Two upright tubes hang side by side in the middle of a line-landing drone and carry one end of its battery bay. They need a cross tie at the height of the electrical shelf, so that they share sideways loads.

Requirements, from the centre point between the tubes:

- The tubes' axes are at ±90 mm; their front faces are flush and 30 mm wide.
- Each has two M4 threads in that face, 30 mm above and below the centre.
- Sideways load: half the weight of 28 kg of batteries, about 140 N.
- Overhead conductors slide past outside the tubes, so stay within ±150 mm.
- Keep it light; it flies. It lives outdoors.
- One per aircraft, 20 a year.

A flat plate across both front faces is enough, since all four threads lie in one plane. It is laser-cut from 3 mm 6061-T6, tumbled and anodised, and needs no tooling.

The plate is 210 mm wide, which ends it flush with the tubes' outer faces, well clear of the conductors. It is 86 mm high, leaving 13 mm from each screw's centre to the top or bottom edge.

Two screws on each tube, 60 mm apart, also stop the plate from turning on the tube, which a single row would not. If the whole 140 N crosses from one tube to the other, each screw carries 70 N.

A 60 × 54 mm window takes out metal from the middle. It leaves bands 16 mm high above and below, which still tie the tubes at two heights.

The part in FreeCAD (millimetres):

```python
"""Guide tie."""

import FreeCAD as App
import Part
from FreeCAD import Vector

GUIDE_W = 30
MID_Y = 90
PLATE_T = 3
TIE_PITCH = 60
NZ = Vector(0, 0, -1)
SIDES = (-1, 1)


def drill(piece, points, into, d, depth):
    """Cuts the holes into the piece being built."""
    return piece.cut([Part.makeCylinder(d / 2, depth, p, into) for p in points])


def corners(x, y, z=0):
    return [Vector(i * x, j * y, z) for i in SIDES for j in SIDES]


def rounded_plate(length, width, radius):
    plate = Part.makeBox(length, width, PLATE_T, Vector(-length / 2, -width / 2, 0))
    upright = [e for e in plate.Edges if e.BoundBox.ZLength > PLATE_T / 2]
    return plate.makeFillet(radius, upright)


TIE_HOLES = corners(MID_Y, TIE_PITCH / 2, PLATE_T)


def make_guide_tie():
    tie = rounded_plate(2 * MID_Y + GUIDE_W, TIE_PITCH + 26, 5)
    tie = tie.cut(rounded_plate(60, 54, 5))
    return drill(tie, TIE_HOLES, NZ, 4.5, PLATE_T)


result = make_guide_tie()
Part.show(result)
```
